In a desk vacuum, one piece holds the filter and guards the fan whenever the dust tray is off. Datum: the plane where the tray's lip closes, z = 0, on the fan axis.

- Tray mouth below: radius 37.5, flats at y = ±33, 2 mm deep.
- Body: bore radius 38.7; above z = 6.6 it narrows to 36.2. Roof at z = 15.2; a sprung finger dips below it near x = 32, y = −5.
- Three snap hooks at y = ±34.4, x = ±3.2 to 6.6, catch under it at z = −0.1.
- Impeller: 45 mm, underside z = 6.1; needs a 24 mm inlet.
- Exhaust slots at z = 8.0 to 14.2, facing ±X; two mesh strips, 9 × 0.3 mm, cover them from inside.
- Cloth 0.5 mm thick, clamped by a removable ring with four beads near 45°.
- Tray latches at ±Y must stop at y = ±35.45, up to z = 15.
- A 6 mm rod must not reach the fan.
- 30,000 a year.

Guard, fan floor, filter seat and mesh frame all sit on one axis, so one ABS injection moulding joins them. Two side slides form the windows and the ring's bead slots.

A 1.2 mm flange meets the tray. Ears at y = ±34.9 give the hooks 0.5 mm of catch. The plug below enters the tray's mouth with 0.15 mm play.

The cloth seats at z = 1.4. Ribs hold it 2.4 mm off the plate, so air from its whole area reaches the 24 mm eye. A grid of six spokes and a ring crosses the eye; its largest opening passes 4.8 mm, less than the rod. The plate's top at z = 5 leaves the impeller 1.1 mm.

The cage has a wall 1.4 mm thick at its foot and eight windows about 6 mm high. They sit 1.7 mm below the slots' centre, so about 4 mm of height lines up. A rib at each side stops the tray's latch, and the rim is relieved 0.9 mm for the sprung finger.

The part in build123d (millimetres):

```python
"""Filter carrier. The fan's shroud and guard, and the cage round it; it hangs in the chassis, and the tray's lip shuts against z = 0."""

from build123d import *

BODY_R = 40
RING_H = 18.8
WALL, THIN = 1.6, 1.2  # shells; inner walls
DRAFT = 0.6
PLAY = 0.15  # a side, between mouldings
LEAD_IN, FUNNEL = 0.3, 0.5  # chamfers; the larger where tray and carrier go in blind
SNAP_SLACK = 0.1
TAB_STOP_Y = 35.45
MOUTH_R, MOUTH_FLAT, LIP_H = 37.5, 33, 2
CARRIER_H, PLUG_H, PLUG_T, SEAT_Z, SEAT_W = 5, 2, 1.4, 1.4, 1.2
EYE_D, BAR_W, GRID_HUB = 24, 1.2, 5
BEAD_SLOT_Y, BEAD_SLOT_H = (23, 28), 1.1
EAR_W, EAR_Y = 14, 34.9
CAGE_R, CAGE_T, CAGE_H = 35.8, 1.4, RING_H - WALL - LIP_H - CARRIER_H - SNAP_SLACK
RELIEF_W, RELIEF_DEEP = 14, 0.9  # in its rim, where the click dips
WINDOWS, WINDOW_Z, WINDOW_H = ((1.2, 17.5), (20.5, 30)), 9.4, 5.6  # from and to, along Y
SCREEN_R = CAGE_R - CAGE_T
DOWN = (Align.CENTER, Align.CENTER, Align.MAX)


def profile(points, plane=Plane.XZ):
    """A closed outline; a third number rounds that corner."""
    with BuildSketch(plane) as sketch:
        Polygon(*[p[:2] for p in points], align=None)
        for p in points:
            if len(p) == 3:
                fillet(sketch.vertices().sort_by_distance((p[0], p[1], 0))[0], p[2])
    return sketch.sketch


def oblong(x0, x1, y0, y1, z=0):
    return profile([(x0, y0), (x1, y0), (x1, y1), (x0, y1)], Plane.XY.offset(z))


def flatted(r, flat, z):
    with BuildSketch(Plane.XY.offset(z)) as sketch:
        Circle(r)
        Rectangle(3 * BODY_R, 2 * flat, mode=Mode.INTERSECT)
    return sketch.sketch


def mouth(out, z):
    """The outline of the tray's mouth, round with a flat behind each tab, grown by out."""
    return flatted(MOUTH_R + out, MOUTH_FLAT + out, z)


def cage_room():
    with BuildPart() as room:
        extrude(flatted(SCREEN_R, MOUTH_FLAT - 0.2 - CAGE_T, CARRIER_H), CAGE_H, taper=-1)
    return room.part


def bead_slots():
    """Four slots through the plug, just under the flange, for the filter ring's beads."""
    with BuildPart() as slots:
        extrude(oblong(-BODY_R, BODY_R, *BEAD_SLOT_Y), -BEAD_SLOT_H)
        mirror(about=Plane.XZ)
        extrude(mouth(-PLUG_T - 0.5, 0), -PLUG_H, mode=Mode.SUBTRACT)
    return slots.part


plate, top = CARRIER_H - THIN, CARRIER_H + CAGE_H
with BuildPart() as carrier:
    with BuildSketch():  # the flange, with an ear on each flat
        add(mouth(0.8, 0))
        Rectangle(EAR_W, 2 * EAR_Y)
    extrude(amount=THIN)
    extrude(mouth(-PLAY, 0), -PLUG_H)
    chamfer(carrier.faces().sort_by(Axis.Z)[0].edges(), FUNNEL)
    extrude(mouth(0.1, THIN), plate, taper=2)
    extrude(mouth(-PLUG_T, -PLUG_H), PLUG_H + SEAT_Z, mode=Mode.SUBTRACT)  # seat, lead-in and air space
    chamfer(carrier.faces().sort_by(Axis.Z)[0].inner_wires()[0].edges(), LEAD_IN)
    add(bead_slots(), mode=Mode.SUBTRACT)
    extrude(mouth(-PLUG_T - SEAT_W, SEAT_Z), plate - SEAT_Z, taper=3, mode=Mode.SUBTRACT)
    Hole(EYE_D / 2)
    with BuildSketch(Plane.XY.offset(plate)):  # the grid in the fan's eye
        Circle(EYE_D / 4 + BAR_W)
        Circle(EYE_D / 4, mode=Mode.SUBTRACT)
        Circle(GRID_HUB / 2)
        with PolarLocations(0, 3, angular_range=180):
            Rectangle(EYE_D + 1, BAR_W)
    extrude(amount=THIN)
    with BuildSketch(Plane.XY.offset(SEAT_Z)):  # ribs hold the cloth off the plate
        with PolarLocations(0, 3, angular_range=180):
            Rectangle(2 * BODY_R, BAR_W - 0.2)
        with PolarLocations(BODY_R / 2, 6, 30):
            Rectangle(BODY_R / 2, BAR_W - 0.2, align=(Align.MIN, Align.CENTER))
        add(mouth(-PLUG_T - SEAT_W / 2, 0), mode=Mode.INTERSECT)
    extrude(amount=plate - SEAT_Z)
    with BuildPart() as cage:  # with four windows a side
        with BuildSketch(Plane.YZ.offset(BODY_R)):
            for y0, y1 in WINDOWS:
                with Locations(((y0 + y1) / 2, WINDOW_Z), (-(y0 + y1) / 2, WINDOW_Z)):
                    Rectangle(y1 - y0, WINDOW_H + 0.4)
        windows = extrude(amount=-0.7 * BODY_R, taper=DRAFT, mode=Mode.PRIVATE)
        extrude(flatted(CAGE_R, MOUTH_FLAT - 0.2, CARRIER_H), CAGE_H, taper=1)
        chamfer(cage.faces().sort_by(Axis.Z)[-1].edges(), FUNNEL)
        add([cage_room(), windows, windows.mirror(Plane.YZ)], mode=Mode.SUBTRACT)
        with Locations((0, 0, top)):
            Box(2 * BODY_R, RELIEF_W, RELIEF_DEEP, align=DOWN, mode=Mode.SUBTRACT)
    with BuildPart():  # a rib behind each tab stops it before it is overbent
        extrude(oblong(-WALL / 2, WALL / 2, MOUTH_FLAT - 1.2, TAB_STOP_Y), top, taper=DRAFT)
        mirror(about=Plane.XZ)

result = carrier.part
```
